- Encloses the electronics in a robot's base; 200 a year, for five years.
- Datum: column axis, bench z = 0, ports toward +Y.
- Foot plate: Ø120.6 x 10, radial M3 threads at ±X, z = 5. Under the ports a toe of it, 2.5 thick, stays round.
- Deck inside: Ø114, z = 66 to 73.
- Column: Ø77 at z = 85, narrower above. The cover must lift off upward along it.
- Port panel: outer face y = 47.3. Its fittings lie within 64 mm of width and below z = 72.5, and stand out to y = 62.
- Air enters at +X, in front of a 25 mm fan centred on y = 4, z = 23.5, and leaves at −X round y = 20, z = 45. Fingers stay out.
- A braking resistor inside gets hot in bursts.
- Base limit: 150 mm square.

At 1,000 covers a mould pays for a part this large, and the hot resistor calls for a V0 grade of PC-ABS. The wall is an even 2.5 mm.

The drum is Ø126 at the foot and drafted by 0.6°, with an R15 shoulder that clears the deck. The top hole is Ø77.6, which leaves a 0.3 mm gap round the column and lets the cover slide up it.

The port fittings stand out past the cover's flat back. A closed window would catch on them, so the window runs down to the foot: 65 mm wide at the top, about 67 at the bottom. A low, wider notch clears the plate's toe.

Five slots 22 mm high let air in, and six of 30 mm let it out on the other side. At 3 mm wide they keep fingers out. Each row has its own slide in the mould and is tapered along that slide's pull, and a third slide forms the window. The two countersunk screw holes are drilled in a jig.

The part in OpenSCAD (millimetres):

```openscad
// Base cover.

$fn = 96;
FN_DRUM = 180;  // for the large turned faces

DRAFT = tan(0.6);  // on the drum's side and flat back
SEAM = 0.3;  // shadow gap between shells
BASE_D = 126;
BASE_HEIGHT = 85;
BASE_SHOULDER = 82;  // where side and sloping top would meet
BASE_RADIUS = 15;
BASE_WALL = 2.5;
BASE_BACK = 50;  // flat round the ports
WINDOW_WIDTH = 65;  // opening for the port panel
WINDOW_HEIGHT = 73;
VENT_W = 3;
VENT_PITCH = 4.6;
// side, y and z of the middle, slots and their height
INLET = [1, 4, 23.5, 5, 22];
OUTLET = [-1, 20, 45, 6, 30];
FLARE_D = 77;
PLATE_D = 120.6;
PLATE_T = 10;
TOE = 2.5;  // the plate stays round under the ports, so that the upright arm stands while it is bolted down
PEDESTAL_Z = 66;
PEDESTAL_T = 7;
PANEL_Y = 45.3;
DECK = PEDESTAL_Z + PEDESTAL_T;
SUNK_M3 = [6.72, 3.4];

// Arc that rounds the corner between two neighbours, counterclockwise.
function fillet(before, corner, after, r, steps = 16) =
    let (
        u = (before - corner) / norm(before - corner),
        v = (after - corner) / norm(after - corner),
        half = acos(u * v) / 2,
        centre = corner + (u + v) / norm(u + v) * r / sin(half),
        first = corner + u * r / tan(half) - centre,
        start = atan2(first[1], first[0]),
        sweep = 180 - 2 * half
    )
    [for (k = [0 : steps])
        centre + r * [cos(start + sweep * k / steps), sin(start + sweep * k / steps)]];

// Places on a cylinder about Z, each with its own Z pointing outward.
module radial(radius, z, turns) {
    for (turn = turns)
        rotate([0, 0, turn])
            translate([radius, 0, z])
                rotate([0, 90, 0])
                    children();
}

// Clearance hole for a 90 degree head whose top lies at z = 0.
module countersink(head, hole, depth) {
    cone = (head - hole) / 2;
    rotate_extrude()
        polygon([
            [0, -depth], [hole / 2, -depth], [hole / 2, -cone],
            [head / 2 + 0.5, 0.5], [0, 0.5]
        ]);
}

// The drum, flat at the back; with wall, the room inside it.
module base_skin(wall = 0) {
    r = BASE_D / 2 - wall;
    foot = [r + wall * DRAFT, -wall];
    shoulder = [r - BASE_SHOULDER * DRAFT, BASE_SHOULDER - wall];
    flare = [FLARE_D / 2, BASE_HEIGHT - wall];
    difference() {
        rotate_extrude($fn = FN_DRUM)
            polygon(concat(
                [[0, -wall], foot],
                fillet(foot, shoulder, flare, BASE_RADIUS - wall),
                [flare, [0, BASE_HEIGHT - wall]]
            ));
        translate([0, BASE_BACK + BASE_HEIGHT * DRAFT - wall, 0])
            rotate([atan(DRAFT), 0, 0])
                translate([-BASE_D / 2, 0, -10])
                    cube([BASE_D, BASE_D / 2, BASE_HEIGHT + 20]);
    }
}

module port_window() {
    half = WINDOW_WIDTH / 2;
    low_left = [-half - 1, -1];
    low_right = [half + 1, -1];
    top_right = [half, WINDOW_HEIGHT];
    top_left = [-half, WINDOW_HEIGHT];
    polygon(concat(
        [low_left, low_right],
        fillet(low_right, top_right, top_left, 6),
        fillet(top_right, top_left, low_left, 6)
    ));
}

module toe_notch() {
    half = sqrt(pow(PLATE_D, 2) / 4 - pow(BASE_BACK - BASE_WALL, 2));
    polygon([
        [-half - 0.2, -1], [half + 0.2, -1],
        [half, TOE + SEAM], [-half, TOE + SEAM]
    ]);
}

// Upright outline, extruded backward from y.
module extrude_back(y, amount) {
    translate([0, y + amount, 0])
        rotate([90, 0, 0])
            linear_extrude(amount)
                children();
}

// Window and toe notch, through the flat back.
module port_opening() {
    extrude_back(PANEL_Y, 10) port_window();
    extrude_back(BASE_BACK - BASE_WALL, 10) toe_notch();
}

// A row of slots, drafted toward the side to which their slide draws.
module vents(side, y, z, count, height) {
    depth = 15;
    translate([side * BASE_D / 2, y, z])
        rotate([0, -90 * side, 0])
            for (k = [0 : count - 1])
                translate([0, (k - (count - 1) / 2) * VENT_PITCH, 0])
                    hull()
                        for (end = [-1, 1])
                            translate([end * (height - VENT_W) / 2, 0, 0])
                                cylinder(h = depth, r1 = VENT_W / 2,
                                         r2 = VENT_W / 2 - depth * tan(1.5), $fn = 48);
}

drilled = true;

difference() {
    base_skin();
    base_skin(BASE_WALL);
    translate([0, 0, DECK])
        cylinder(h = BASE_HEIGHT + 1 - DECK, d = FLARE_D + 2 * SEAM, $fn = FN_DRUM);
    port_opening();
    for (row = [INLET, OUTLET])
        vents(row[0], row[1], row[2], row[3], row[4]);
    if (drilled)
        radial(BASE_D / 2 - 0.15, PLATE_T / 2, [0, 180])
            countersink(SUNK_M3[0], SUNK_M3[1], 4);
}
```
